Design the upright shaft that joins an indexing gearbox to the round table above it, which weighs 40 kg loaded. Heights run down from the table's underside. A crossed roller bearing lies from 15 to 37: bore 80 mm, inner ring 121 outside, with ten M5 threads on a 97 circle in its top face. An 80 mm shaft seal runs from 40 to 50. A roller turret lies from 102 to 132, with a 45 mm bore, four 6.6 holes on a 62 circle and, on the same circle midway between two of them, a radial slot for a 6 mm pin. The table's lower plate is 15 mm thick with a 50 mm centre hole. The drive's peak torque on the table is 240 N m at the cam's mean ratio of 4:1, and 105 N m at mid-index. Yearly need: 20.

One 80 mm diameter serves both bearing and seal, so it is turned in one pass. The seal's track is then plunge-ground, as the spiral left by turning could carry oil past the lip. Above it a 116 mm flange, 15 thick, sits on the inner ring and stays inside its 121 mm edge, clear of the fixed outer ring. Ten M5 screws pull the ring up against it, with their heads sunk so the table lies flat.

The table centres on a 50 mm spigot, 10 high, and is held by six M8 on a 66 circle. These threads run down into the solid stem, so the flange can stay thin. At 15 kN each and a friction of 0.15 they hold 6 x 15,000 x 0.15 x 0.033 = 445 N m, against 240. Below, a 45 mm spigot centres the turret, and four M6 enter the stem's shoulder. In class 12.9, at 14 kN each on clean, dry faces, they hold 4 x 14,000 x 0.15 x 0.031 = 260 N m. One pressed pin clocks the table and another the turret. C45 bar gives a sound seal track and strong threads.

The part in build123d (millimetres):

```python
"""Output shaft. z runs up from the underside of the gearbox's housing; the table's underside is at z = 205."""

import math
from typing import NamedTuple
from build123d import *

PITCH = {3: 0.5, 4: 0.7, 5: 0.8, 6: 1.0, 8: 1.25, 10: 1.5, 12: 1.75, 16: 2.0}
TAP_DRILL = {3: 2.5, 4: 3.3, 5: 4.2, 6: 5.0, 8: 6.8, 10: 8.5, 12: 10.2, 16: 14.0}
CLEARANCE = {3: 3.4, 4: 4.5, 5: 5.5, 6: 6.6, 8: 9.0, 10: 11.0}
COUNTERBORE = {3: 6.5, 4: 8.25, 5: 9.5, 6: 11.0, 8: 14.5, 10: 17.5}
WAYS = {"+X": (1, 0, 0), "-X": (-1, 0, 0), "+Y": (0, 1, 0), "-Y": (0, -1, 0), "+Z": (0, 0, 1), "-Z": (0, 0, -1)}
LEAD_IN = 0.5
DOWEL_TIGHT = 5.98


class Bolts(NamedTuple):
    """A group of screws. Each seat lies on the tapped face, with its z toward the head; grip is what the screw clamps."""

    seats: list
    d: float
    length: float
    grip: float
    head: str = "Screw"

    def at(self, *places):
        return self._replace(seats=[place * seat for place in places for seat in self.seats])

    def within(self, place):
        return self.at(place.inverse())

    @property
    def name(self):
        return f"{self.head} M{self.d}x{self.length}"

    @property
    def depth(self):
        return math.ceil(self.length - self.grip + 1.5 * PITCH[self.d])


def seats(way, level, points):
    """Places on the face at that level; a point is the two other coordinates, in the order x, y, z."""
    k = "XYZ".index(way[1])
    return [Plane(origin=(*p[:k], level, *p[k:]), z_dir=WAYS[way]).location for p in points]


def cap(d, length, grip, way, level, points):
    return Bolts(seats(way, level, points), d, length, grip)


def both(half, middle=0):
    return (middle - half, middle + half)


def ring(circle, count, first=0, middle=(0, 0)):
    turns = [math.radians(first + 360 * k / count) for k in range(count)]
    return [(middle[0] + circle / 2 * math.cos(t), middle[1] + circle / 2 * math.sin(t)) for t in turns]


CAM_LEVEL = 88
TURRET_H = 30
TURRET_BORE = 45
RING_BEARING, RING_BEARING_Z = (80, 165, 22), 168  # crossed roller bearing RU124
RING_BEARING_TOP = RING_BEARING_Z + RING_BEARING[2]
FLANGE_TOP, DIAL_SPIGOT = 205, 50
TURRET_Z = both(TURRET_H / 2, CAM_LEVEL)
OUTPUT_SHAFT = (TURRET_Z[0] + 1, [(TURRET_BORE - 0.02, TURRET_Z[1]), (RING_BEARING[0], RING_BEARING_TOP), (116, FLANGE_TOP), (DIAL_SPIGOT - 0.04, FLANGE_TOP + 10)])
INNER_RING_BOLTS = cap(5, 20, 9.5, "+Z", RING_BEARING_TOP, ring(97, 10, 18))
TURRET_BOLTS = cap(6, 40, TURRET_H, "-Z", TURRET_Z[1], ring(62, 4))
TURRET_PIN = seats("-Z", TURRET_Z[1], ring(62, 1, 45))
DIAL_T = 15
DIAL_BOLTS = cap(8, 30, DIAL_T, "+Z", 0, ring(66, 6))
DIAL_PIN = seats("+Z", 0, ring(72, 1, 30))


def rounds(places, d, span, mode=Mode.ADD):
    """A cylinder at each place, over that span of its z."""
    with Locations(*[place * Pos(0, 0, min(span)) for place in places]):
        Cylinder(d / 2, abs(span[1] - span[0]), align=(Align.CENTER, Align.CENTER, Align.MIN), mode=mode)


def holes(places, d, span):
    rounds(places, d, span, Mode.SUBTRACT)


def clearance(bolts, through=0):
    """Clearance holes; where the stack is thicker than the grip, with counterbores."""
    holes(bolts.seats, CLEARANCE[bolts.d], (0, bolts.grip))
    if through > bolts.grip:
        holes(bolts.seats, COUNTERBORE[bolts.d], (bolts.grip, through))


def tapped(bolts, through=0):
    """Tapped holes: through a wall, or blind with the tap drill two pitches deeper."""
    holes(bolts.seats, bolts.d, (-(through or bolts.depth), 0))
    if not through:
        holes(bolts.seats, TAP_DRILL[bolts.d], (-bolts.depth - 2 * PITCH[bolts.d], 0))


def stepped(steps, inner=False):
    """The points (radius, z) of steps given as (start, [(diameter, end), ...]), with a lead-in on each sharp edge."""
    z, rows, out, sign = steps[0], steps[1], [], -1 if inner else 1
    for k, (d, end) in enumerate(rows):
        before, after = (rows[n][0] if 0 <= n < len(rows) else d - sign * 9 for n in (k - 1, k + 1))
        out += [(d / 2 - sign * LEAD_IN, z), (d / 2, z + LEAD_IN)] if sign * (d - before) > 2 * LEAD_IN else [(d / 2, z)]
        out += [(d / 2, end - LEAD_IN), (d / 2 - sign * LEAD_IN, end)] if sign * (d - after) > 2 * LEAD_IN else [(d / 2, end)]
        z = end
    return out


def revolved(points, mode=Mode.ADD):
    """A solid of revolution about z from points (radius, z)."""
    with BuildSketch(Plane.XZ) as sketch:
        Polygon((0, points[0][1]), *points, (0, points[-1][1]), align=None)
    revolve(sketch.sketch, Axis.Z, mode=mode)


with BuildPart() as part:
    revolved(stepped(OUTPUT_SHAFT))
    clearance(INNER_RING_BOLTS, FLANGE_TOP - RING_BEARING_TOP)
    tapped(TURRET_BOLTS)
    tapped(DIAL_BOLTS.at(Pos(0, 0, FLANGE_TOP)))
    holes(TURRET_PIN + [Pos(0, 0, FLANGE_TOP) * pin for pin in DIAL_PIN], DOWEL_TIGHT, (-12, 0))

result = part.part
```
